This upright plate joins a robot's boom to the rails and actuators of its two arms. Positions are from its centre: x across, y up, in mm.

1. Behind it sit the aluminium boom, 237 wide, from y −144 to 138, and a centred cross tube, 80 high and 1,306 long.
2. In front, rail seats of 320 × 72 sit at x ±495. Their threads need run-out: M4 at y ±24, six a row, pitch 60; M6 on the centre line, 152.5 either side of each seat's middle.
3. Two actuators stand on M5 screws at (104, 72), (104, 128), (378, 72) and (−142, 100), and at the same points turned by 180 degrees.
4. Cable ducts need M4 threads at x ±143 and ±253, y 0; a shield needs four M5 threads, 178 × 102.
5. Cables pass at x ±45 through 40 mm openings.
6. Each arm twists its seat with 220 Nm; each actuator pushes with 450 N.

Twenty are needed a year.

Most of the twist belongs in the tube behind, so the plate can be thin: 5 mm of 6061-T6, which welds and holds threads. It is cut by laser, together with the run-out holes, which seats and tube later cover. The screw holes are drilled and tapped only after tube and seats are welded on, because welding would move them.

The outline follows the neighbours. In the middle it is 290 mm high and covers the boom's end. From there it tapers to 92 mm at the tips. That leaves 6 mm above and below the tube, and 10 mm beside the seats, for fillet welds. The whole plate is 1,324 mm long, so it also passes the tube's ends. Corners are rounded by 5 mm.

Behind the seats' threads the holes are 1.5 mm larger than the screws, so taps and screw tips run through freely. The actuators' holes are plain 5.5 mm, for screws with nuts behind. Ducts and shield screw into the plate itself.

CAD program (OpenSCAD, mm):

```openscad
// Cross plate.

$fn = 96;

SPREAD_MIN = 420;
SPREAD_MAX = 570;
CLEARANCE = 5.5;  // M5
WIDE_HOLE = 40;
BOOM_W = 240;
CROSS_T = 5;
CROSS_H = 145;
CROSS_EDGE = [[BOOM_W / 2, CROSS_H], [380, 112], [500, 80], [600, 48], [662, 46]];
CROSS_R = 5;
PASS_X = 45;  // cable holes in the middle of the cross plate
DUCT_X = 198;
DUCT_L = 186;
DUCT_RIBS = 9;
SHIELD_HOLES = [178, 102];
RAIL_X = 495;
RAIL_Z = 24;
RAIL_L = 320;
RAIL_PITCH = 60;
BLOCK_L = 61;
BLOCK_X = 40;
SPREAD_STOP_W = 14;
ACT_Z = 100;
NOSE = 368;
NOSE_END = 388;
NOSE_L = NOSE_END - NOSE;
ACT_SCREW = 28;
THRUST_SCREW = 104;
TAIL_SCREW = -142;

RAIL_SCREW_X = [-5 * RAIL_PITCH / 2 : RAIL_PITCH : RAIL_L / 2];
SPREAD_STOP_REACH = BLOCK_X + BLOCK_L / 2 + SPREAD_STOP_W / 2;
SPREAD_STOP_X = [SPREAD_MIN - RAIL_X - SPREAD_STOP_REACH, SPREAD_MAX - RAIL_X + SPREAD_STOP_REACH];
ACT_FEET = [
    [THRUST_SCREW, ACT_Z + ACT_SCREW],
    [THRUST_SCREW, ACT_Z - ACT_SCREW],
    [NOSE + NOSE_L / 2, ACT_Z - ACT_SCREW],
    [TAIL_SCREW, ACT_Z]
];
DUCT_PITCH = (DUCT_L - 10) / (DUCT_RIBS - 1);
DUCT_FEET = [for (s = [1, -1]) [DUCT_X + s * 2.5 * DUCT_PITCH, 0]];

module both_sides() {
    for (a = [0, 180]) rotate(a) children();
}

module holes(points, d) {
    for (p = points) translate(p) circle(d = d);
}

module plan() {
    half = concat(
        [for (p = CROSS_EDGE) [p[0], -p[1]]],
        [for (i = [len(CROSS_EDGE) - 1 : -1 : 0]) CROSS_EDGE[i]]
    );
    // outer corners, then the inner ones
    offset(r = CROSS_R) offset(delta = -CROSS_R)
        offset(r = -CROSS_R) offset(delta = CROSS_R)
            polygon(concat(half, [for (p = half) -p]));
}

module cross_holes() {
    both_sides() {
        holes(ACT_FEET, CLEARANCE);
        holes(DUCT_FEET, 4);
    }
    holes([for (i = [1, -1], j = [1, -1]) [i * SHIELD_HOLES[0] / 2, j * SHIELD_HOLES[1] / 2]], 5);
}

module cross_passes() {
    both_sides() holes([[PASS_X, 0]], WIDE_HOLE);
}

// for the pads' taps
module cross_run_outs() {
    both_sides() {
        holes([for (s = [1, -1], x = RAIL_SCREW_X) [RAIL_X + x, s * RAIL_Z]], 4 + 1.5);
        holes([for (x = SPREAD_STOP_X) [RAIL_X + x, 0]], 6 + 1.5);
    }
}

linear_extrude(height = CROSS_T)
    difference() {
        plan();
        cross_holes();
        cross_passes();
        cross_run_outs();
    }
```
